- Carries the far ends of three parallel shafts inside a hoist's gear cover.
- Datum: the middle shaft. The two gear shafts lie 44 mm either side of it, with 14.95 mm journals that enter the plate by 4.4 mm. The middle shaft's tail is 14.85 mm.
- Each gear shaft pushes with about 5.5 kN at rated load. The outward parts cancel; the sideways parts leave a couple of up to 250 N·m. The test load is 1.5 times this.
- It is fixed to the cover's flat roof, 2 mm steel sheet. The flat area is 61 x 149 mm with round ends.
- Gear wheels of 71 mm diameter turn on the two outer shafts, 5.5 mm from the roof.
- Greased once a year.
- 6,000 a year.

Three bores in one piece keep the shaft centres true, which thin sheet could not do. The plate is 5 mm thick, leaving the wheels 0.5 mm. Less its 0.5 mm chamfer, a journal bears with 5,500 / (15 x 3.9) = 94 MPa, so I choose 16MnCr5, case-hardened, with the 15 mm bores ground. It relies on its grease.

The couple decides the fastening. Four 5 mm rivets stand as far out as the roof allows, at (±14, ±58), 59.7 mm from the middle. Each carries 250 / (4 x 0.0597) = 1.05 kN, or 53 MPa in shear, and 80 MPa under test.

These rivets lie under the wheels, so their holes are countersunk to 8 mm on that side and the tails can close below the face.

The outline is 48 x 136 mm. Its 10 mm corners are concentric with the rivets and stay on the flat of the roof. The blank is stamped, then drilled and countersunk before hardening.

The part in CadQuery (millimetres):

```python
"""Bearing plate."""

import math
import cadquery as cq

CENTRES = 44
BEARING_T = 5
GEAR_JOURNAL = 15
BEARING_RIVETS = [(14, 58), (-14, 58), (-14, -58), (14, -58)]
BEARING_RIVET_HOLE = 5.2
RIVET_EDGE = 10
BEARING_SINK = 8
BEARING_PLATE = [(x + math.copysign(RIVET_EDGE, x), y + math.copysign(RIVET_EDGE, y)) for x, y in BEARING_RIVETS]

GEAR_AXES = [(0, CENTRES), (0, -CENTRES)]

plate = (
    cq.Workplane("XY")
    .polyline(BEARING_PLATE)
    .close()
    .extrude(BEARING_T)
    .edges("|Z")
    .fillet(RIVET_EDGE)
    .faces(">Z")
    .workplane(origin=(0, 0, BEARING_T))
    .pushPoints([(0, 0), *GEAR_AXES])
    .hole(GEAR_JOURNAL)
    .faces(">Z")
    .workplane(origin=(0, 0, BEARING_T))
    .pushPoints(BEARING_RIVETS)
    .cskHole(BEARING_RIVET_HOLE, BEARING_SINK, 90)
)

result = plate
```
